- Joins the shoulder housing of a robot arm to the arm's tube, on one axis.
- Datum: the housing's socket face; up is toward the tube.
- Socket, below the datum: bore 134 mm, 16 mm deep. Eight M5 screws enter radially at 8 mm depth, at 22.5° and every 45° on. At 0° and the same depth, a 3.03 mm slot takes a clocking pin that stands out 2 mm.
- The housing is 150 mm across at its face. A flared cover of the same diameter starts 25 mm up.
- Tube: 110 mm outside, bored to 104.8 mm for 41 mm. Its end is 25 mm up. Two 3 mm pins cross its wall 20 mm further on, at 120° and 240°.
- Wiring with its plugs passes along the axis: 40 mm clear.
- Load: 330 N·m, bending or twisting.
- 50 a year.

Everything is round and on one axis, so the part is turned from thick 6061-T6 tube. One jig then places the radial threads and pin holes.

The plug is 0.05 mm under its socket and 15 mm long, so it seats on the face and not on the bottom. Its wall of 8.7 mm gives the M5 screws more than 1.5 diameters of thread. Twisted by 330 N·m, each of the eight takes about 620 N.

The collar is 150 mm across and 25 mm high, which continues the housing up to the cover. Inside it, an 8 mm web leads the load inward from the plug to the smaller tube seat.

The seat is 104.7 mm across and 40 mm long, with 0.05 mm of glue gap all round. Its 13,200 mm² see only 0.5 MPa in shear from the same torque. The two pins fix the angle and lock the bond. The bore is 96.7 mm at its narrowest. Only the collar's rim is painted. The plug, the face that seats on the housing and the tube seat are masked: paint would use up the plug's 0.05 mm, insulate the arm's earth path and weaken the bond.

CAD program (OpenSCAD, mm):

```openscad
// Upper arm root.

$fn = 96;

UPPER_TUBE = [110, 3];  // diameter and wall
ROOT_COLLAR = 25;
TUBE_LAP = 40;
TUBE_SKIM = 0.8;  // what is bored out of a tube's ends
TUBE_PINS = [120, 240];  // the angles of its pins
KEY_D = 3;
KEY_L = 8;
KEY_FIT = 0.03;

// A plug and socket between two links: its diameter and depth, and its radial screws.
SOCKET_D = 134;
SOCKET_DEPTH = 16;
SOCKET_SCREW = 5;
SOCKET_COUNT = 8;
SOCKET_AT = SOCKET_DEPTH / 2;

BRANCH_R = 75;

plug_r = (SOCKET_D - 0.05) / 2;  // it is 0.05 under its socket
plug_end = 1 - SOCKET_DEPTH;
plug_bore = SOCKET_D - 3.5 * SOCKET_SCREW;
tube_seat = UPPER_TUBE[0] - 2 * UPPER_TUBE[1] + TUBE_SKIM;

// A hole at an angle round z, from a radius inward.
module radial_hole(angle, r, z, d, depth) {
    rotate([0, 0, angle])
        translate([r - depth, 0, z])
            rotate([0, 90, 0])
                cylinder(d = d, h = depth + 0.5);
}

module tap_plug() {
    wall = (SOCKET_D - plug_bore) / 2;
    for (k = [0 : SOCKET_COUNT - 1])
        radial_hole((k + 0.5) * 360 / SOCKET_COUNT, SOCKET_D / 2, -SOCKET_AT, SOCKET_SCREW, wall + 1);
    radial_hole(0, SOCKET_D / 2, -SOCKET_AT, KEY_D - KEY_FIT, wall + 1);
}

// Two pins clock a tube's end on its nipple and lock the bond.
module tube_pins() {
    for (angle = TUBE_PINS)
        radial_hole(angle, UPPER_TUBE[0] / 2, ROOT_COLLAR + TUBE_LAP / 2, KEY_D - KEY_FIT, KEY_L + 1);
}

// A plug at one end; at the other it is bonded into an arm tube, up to its collar.
module nipple_profile() {
    r = (tube_seat - 0.1) / 2;
    top = ROOT_COLLAR + TUBE_LAP;
    bore = plug_bore / 2;
    polygon([
        [bore, plug_end],
        [plug_r - 0.5, plug_end],
        [plug_r, plug_end + 0.5],
        [plug_r, 0],
        [BRANCH_R, 0],
        [BRANCH_R, ROOT_COLLAR],
        [r, ROOT_COLLAR],
        [r, top - 1],
        [r - 1, top],
        [r - 4, top],
        [r - 4, ROOT_COLLAR - 8],
        [bore, ROOT_COLLAR - 8]
    ]);
}

module nipple() {
    difference() {
        rotate_extrude($fn = 360) nipple_profile();
        tap_plug();
        tube_pins();
    }
}

nipple();
```
